Four columns hold the deck of a small racing quadcopter above its floor plate. Design the column.

- It keeps the two carbon plates 25 mm apart. A thin upright sheet is pinched between the same plates, so the length must hold to 0.02 mm.
- An M3 screw enters each end: 5.5 mm deep from below, 5.3 mm from above. Both are tightened to 0.8 N m.
- At the nose, the upright sheet's face is only 3.4 mm from the column's axis.
- Assemblers start it on its screw by hand and must be able to grip it.
- It gets wet, and bare metal in contact with carbon corrodes.
- Mass matters on every gram.
- 12,000 are needed each year.

A screw at 0.8 N m pulls with about 0.8 / (0.2 x 0.003) = 1,300 N, so the column needs sound threads more than bulk. I turn it from 6061-T6 bar, which is light and faces square to a close length, and anodise it to insulate it from the carbon.

The ends are 6 mm across, which leaves 0.4 mm to the upright sheet. Each end has a diamond-knurled band reaching 4.5 mm from the face, for fingers. Between the bands the column necks down to 5 mm to save mass, which still leaves 1 mm of wall outside an M3 thread.

Both ends are drilled 9.5 mm deep and tapped to 7 mm, so the longer screw has 1.5 mm of spare thread and cannot bottom. Six millimetres stay solid in the middle. The thread mouths are countersunk to 3.6 mm to help the screw start.

CAD program (build123d, mm):

```python
"""Long standoff."""

import functools
import math
from build123d import *

BAY_H = 25  # between bottom plate and top plate
M3 = 3
M3_CORE = 2.5
POST_D, WAIST_D, WAIST_RUN, POST_EDGE = 6, 5, 1, 0.3
KNURL_L, KNURL_TEETH, KNURL_DEPTH, KNURL_HELIX = 4.5, 18, 0.15, 30  # diamond knurl, 1 mm pitch
TAP_DEPTH, DRILL_DEPTH, TAP_MOUTH = 7, 9.5, 3.6  # at both ends


def star(crest, root, teeth):
    """A sketch of a serrated section."""
    with BuildSketch() as sketch:
        Polygon(*[Vector(root if k % 2 else crest, 0).rotate(Axis.Z, 180 * k / teeth) for k in range(2 * teeth)], align=None)
    return sketch.sketch


def standoff_end():
    """(radius, distance from the end) of a standoff's chamfer, knurled band and run into the waist."""
    return [(POST_D / 2 - POST_EDGE, 0), (POST_D / 2, POST_EDGE), (POST_D / 2, KNURL_L), (WAIST_D / 2, KNURL_L + WAIST_RUN)]


@functools.cache
def knurled_end():
    """Diamonds, where a right-hand and a left-hand twisted star overlap, between the chamfer and the waist."""
    length, crest, root = KNURL_L + WAIST_RUN, POST_D / 2 - 0.02, POST_D / 2 - KNURL_DEPTH
    twist = math.degrees(length * math.tan(math.radians(KNURL_HELIX)) / crest)
    with BuildPart() as end:
        for hand, mode in ((1, Mode.ADD), (-1, Mode.INTERSECT)):
            section = star(crest, root, KNURL_TEETH).face().rotate(Axis.Z, hand * 36 / KNURL_TEETH)
            add(Solid.extrude_linear_with_rotation(section, (0, 0, 0), (0, 0, length), hand * twist), mode=mode)
        with BuildSketch(Plane.XZ):
            Polygon((0, 0), *standoff_end(), (0, length), align=None)
        revolve(axis=Axis.Z, mode=Mode.INTERSECT)
    return end.part


length = BAY_H

end = knurled_end()
with BuildPart() as post:
    with Locations((0, 0, length / 2)):
        Cylinder(WAIST_D / 2, length - 2 * (KNURL_L + WAIST_RUN))
    with Locations((0, 0, 0), Location((0, 0, length), (180, 0, 0))):
        add(end)
    with Locations(Plane.XY.offset(length), Plane.YX):
        Hole(M3_CORE / 2, DRILL_DEPTH)
        CounterSinkHole(M3 / 2, TAP_MOUTH / 2, TAP_DEPTH, counter_sink_angle=90)

result = post.part
```
